Everything above a picking cart's frame stands on this plate. In mm from the wheelbase's middle (x rearward, y sideways), it lies on rails at y ±90, with M5 at x −180, 215 and 300, and takes M5 at (−96, ±178), (186, ±178) and (353, ±178). It carries an arm's foot (M5 at x −307 and −256, y ±90), crate rails (M5 at x −70 and 130, y ±158), pegs (M5 at x −78.5 and 158.5, y ±70), a converter (M4 at −139, ±50), 22 and 19 mm buttons at (234, 8) and (240, −34), and a 24 mm grommet for 3 mm sheet at (207, −14). A 2.4 kg battery pack is stuck on with pads at x 280 to 360, y ±20 to ±70. Two 7 mm power leads pass near (−92, 0): one up to the converter, one from it down under the plate and on to the arm. Side panels end under it at y ±190, x −114 to 197, their front wings turning in at 48°. Shock pins at (±256, ±112) need access from above. The nose's top ends at x −355, 25 mm lower, and drips must not enter there. The crate brings 100 N; 40 a year.

Most of the work is holes in the right places, so the plate is laser cut in one go, with a single bend. The grommet asks for 3 mm sheet. In 5052-H32 this also carries the crate's 100 N easily, since the crate rails lie between the frame rails and the posts.

- **Outline.** It is 380 mm wide over the side panels. In front it narrows to 220 mm along the panels' 48° wings, and at the rear it is notched to the same width from x 197 to 310. Both shapes leave the shock pins within reach from above.
- **Front lip.** A 38 mm lip, bent down 30°, reaches x −366. It overlaps the nose by 11 mm and hangs 6 mm above it, so drips fall on the nose, not behind it.
- **Arm.** Its four screws pass straight through into the rails, so the sheet is only clamped and does not bend under the arm's moment.
- **Leads.** A 40 x 46 mm opening lets both pass. One lead hangs only 7.5 mm from its edge and would chafe on bare cut metal as the cart jolts, so toothed nylon edging for 3 mm sheet is glued on all round. It grips about 5 mm of the sheet. The opening's middle therefore lies at x −82: at −92 the converter would stand 2.5 mm from the opening, and now it stands 12.5 mm away. The corners have a radius of 12 mm, which the edging can follow.

Bare 5052 stands the damp.

The model, in CadQuery:

```python
"""Deck."""

import math
import cadquery as cq

DECK_T = 3
DECK_FRONT, DECK_REAR, DECK_HALF, WAIST_HALF = -333, 368, 190, 110
WAIST_X, SHOULDER_X, ARCH_X = -186, -114, (197, 310)
LIP_LENGTH, LIP_ANGLE = 38, 30
RAIL_Y = 90
POST_X, POST_Y = (-96, 186), 178
REAR_X = 353
CRATE_X = 40
CRATE_RAIL_Y = 158
PEG_AT = (118.5, 70)
DECK_SCREW_X = (-180, 215, 300)
CRATE_SCREW_X = (-70, 130)
CONVERTER_X = -139
STOP_AT, BUTTON_AT, GROMMET_AT, DECK_SLOT_AT = (234, 8), (240, -34), (207, -14), (-82, 0)  # the slot leaves room for its edging behind the converter
DECK_GROMMET = (24, DECK_T)
PLATE_SCREW_X = (-307, -256)
CLEAR = {2: 2.4, 2.5: 2.9, 3: 3.4, 4: 4.5, 5: 5.5, 6: 6.6}


def mirrored(half):
    """An outline from its half on the +y side."""
    return [*half, *[(x, -y) for x, y in half[::-1]]]


def polar(r, angle, centre=(0, 0)):
    return centre[0] + r * math.cos(math.radians(angle)), centre[1] + r * math.sin(math.radians(angle))


POST_PLACES = [(x, side * POST_Y) for x in POST_X for side in (-1, 1)]
DECK_SLOT_SCREWS = [(x, side * RAIL_Y) for x in DECK_SCREW_X for side in (-1, 1)]
PLATE_SCREWS = [(x, side * RAIL_Y) for x in PLATE_SCREW_X for side in (-1, 1)]
CRATE_SCREWS = [(x, side * CRATE_RAIL_Y) for x in CRATE_SCREW_X for side in (-1, 1)]
PEG_PLACES = [(CRATE_X + a * PEG_AT[0], b * PEG_AT[1]) for a in (-1, 1) for b in (-1, 1)]
REAR_SCREWS = [(REAR_X, side * POST_Y) for side in (-1, 1)]
CONVERTER_SCREWS = [(0, side * 50) for side in (-1, 1)]
DECK_OUTLINE = [(DECK_FRONT + 5, WAIST_HALF), (WAIST_X, WAIST_HALF), (SHOULDER_X, DECK_HALF), (ARCH_X[0], DECK_HALF), (ARCH_X[0], WAIST_HALF),
                (ARCH_X[1], WAIST_HALF), (ARCH_X[1], DECK_HALF), (DECK_REAR, DECK_HALF)]


def is_outer_corner(edge):
    """The corners of the arches and the rear, on the long sides."""
    return edge.Center().x > 0 and abs(edge.Center().y) > DECK_HALF - 1


def make_lip():
    """The nose lip, with an inside bend radius of one sheet thickness."""
    bend = (DECK_FRONT + 2 * DECK_T * math.tan(math.radians(LIP_ANGLE / 2)), -DECK_T)
    tip = polar(LIP_LENGTH, 180 + LIP_ANGLE, (DECK_FRONT, DECK_T))
    return (
        cq.Workplane("XZ")
        .moveTo(DECK_OUTLINE[0][0], DECK_T)
        .lineTo(bend[0], DECK_T)
        .threePointArc(polar(2 * DECK_T, 90 + LIP_ANGLE / 2, bend), polar(2 * DECK_T, 90 + LIP_ANGLE, bend))
        .lineTo(*tip)
        .lineTo(*polar(DECK_T, LIP_ANGLE - 90, tip))
        .lineTo(*polar(DECK_T, 90 + LIP_ANGLE, bend))
        .threePointArc(polar(DECK_T, 90 + LIP_ANGLE / 2, bend), (bend[0], 0))
        .lineTo(DECK_OUTLINE[0][0], 0)
        .close()
        .extrude(WAIST_HALF, both=True)
    )


def make_deck():
    """z = 0 is its underside. The nose lip is bent down."""
    deck = cq.Workplane("XY").polyline(mirrored(DECK_OUTLINE)).close().extrude(DECK_T)
    deck = deck.edges("|Z").filter(lambda e: e.Center().x > DECK_FRONT + 10 and not is_outer_corner(e)).fillet(5)
    deck = deck.edges("|Z").filter(is_outer_corner).fillet(3)
    deck = deck.union(make_lip())

    screws = POST_PLACES + DECK_SLOT_SCREWS + PLATE_SCREWS + CRATE_SCREWS + PEG_PLACES + REAR_SCREWS
    holes = cq.Workplane("XY").pushPoints(screws).circle(CLEAR[5] / 2).extrude(DECK_T)
    deck = deck.cut(holes)
    holes = cq.Workplane("XY").pushPoints([(CONVERTER_X + x, y) for x, y in CONVERTER_SCREWS]).circle(CLEAR[4] / 2).extrude(DECK_T)
    deck = deck.cut(holes)
    for d, centre in ((22.3, STOP_AT), (19.2, BUTTON_AT), (DECK_GROMMET[0], GROMMET_AT)):  # 22 mm and 19 mm panel buttons
        deck = deck.cut(cq.Workplane("XY").center(*centre).circle(d / 2).extrude(DECK_T))
    slot = cq.Workplane("XY").center(*DECK_SLOT_AT).rect(40, 46).extrude(DECK_T).edges("|Z").fillet(12)
    return deck.cut(slot)  # toothed nylon edging is glued on all round


result = make_deck()
```
